- Drives a toothed sector that tilts the head of a cooking machine, back and forth through 93°.
- Sector: module 1.5, 20° pressure angle, 88 teeth on the full circle, tip radius 67.5; centre distance 78.
- Datum: the gearmotor's mounting face, measured along its shaft. The sector lies from 10 to 30 mm. A fixed plate fills the first 3 mm.
- Shaft: 10 mm across, 30 long, with a 3 x 3 key from 11 to 27 mm.
- Beyond the shaft's end, 10 mm are free.
- The sector takes up to 55 N·m, in either direction; the shaft turns at 10 rpm.
- Greased, in a damp housing.
- It must stay put along the shaft and come off for repair.
- 500 pieces a year.

The centre distance fixes the teeth: 2 × 78 / 1.5 − 88 = 16. At 55 N·m the tooth force is 55 / 0.066 = 833 N. I make the teeth 17 mm wide, of which 16 mm mesh. Contact stress is then about 475 × √(833 / (16 × 24) × 6.5 / 5.5) = 760 MPa, too much for soft steel, so the pinion is C45, turned, hobbed and hardened at the teeth.

A hub carries an M4 set screw opposite the keyway, clear of the teeth. It is 19.5 mm across: under the 20.25 mm root circle, so the hob runs out freely, and inside the 10.5 mm radius that the sector's tips leave, since they pass over part of it. The whole piece is 26 mm long and ends 2 mm short of the fixed plate. The keyway is broached right through. Each tooth is 0.15 mm thinner than nominal, for backlash.

The part in CadQuery (millimetres):

```python
"""Pinion. z = 0 is its toothed end, 31 mm from the gearmotor's mounting face; z runs toward the motor."""

import math
import cadquery as cq


def polar(r, angle):
    return r * math.cos(math.radians(angle)), r * math.sin(math.radians(angle))


MODULE = 1.5
PINION_TEETH = 16
BACKLASH = 0.15
PINION_FACE, PINION_L, PINION_HUB, PINION_BORE, PINION_SCREW_Z = 17, 26, 19.5, 10, 21.5
PINION_KEY, PINION_KEYWAY = (3, 16, 1.8), 6.4


def gear_outline(teeth):
    """Involute teeth of 20 degrees, one of them on +x."""
    pitch = MODULE * teeth / 2
    base, root, tip = polar(pitch, 20)[0], pitch - 1.25 * MODULE, pitch + MODULE
    involute = lambda r: math.degrees(math.sqrt((r / base) ** 2 - 1) - math.acos(base / r))
    half = lambda r: 90 / teeth - math.degrees(BACKLASH / 2 / pitch) + involute(pitch) - involute(r)
    middle = (base + tip) / 2
    foot = half(base) + math.degrees(0.3 / root)
    outline = cq.Workplane("XY").moveTo(*polar(root, -foot))
    for k in range(teeth):
        at = 360 * k / teeth
        outline = (
            outline
            .lineTo(*polar(root + 0.4, at - half(base)))
            .lineTo(*polar(base, at - half(base)))
            .threePointArc(polar(middle, at - half(middle)), polar(tip, at - half(tip)))
            .lineTo(*polar(tip, at + half(tip)))
            .threePointArc(polar(middle, at + half(middle)), polar(base, at + half(base)))
            .lineTo(*polar(root + 0.4, at + half(base)))
            .lineTo(*polar(root, at + foot))
            .lineTo(*polar(root, at + 360 / teeth - foot))
        )
    return outline.close()


hub = cq.Workplane("XY").circle(PINION_HUB / 2).extrude(PINION_L)
bore = cq.Workplane("XY").circle(PINION_BORE / 2).extrude(PINION_L)
keyway = cq.Workplane("XY").box(PINION_KEYWAY, PINION_KEY[0], PINION_L, centered=(False, True, False))
# M4 set screw
screw = cq.Workplane("YZ", origin=(0, 0, PINION_SCREW_Z)).circle(2).extrude(-PINION_HUB)

result = (
    gear_outline(PINION_TEETH)
    .extrude(PINION_FACE)
    .union(hub)
    .cut(bore)
    .faces(">Z")
    .edges()
    .chamfer(0.5)
    .cut(keyway)
    .cut(screw)
)
```
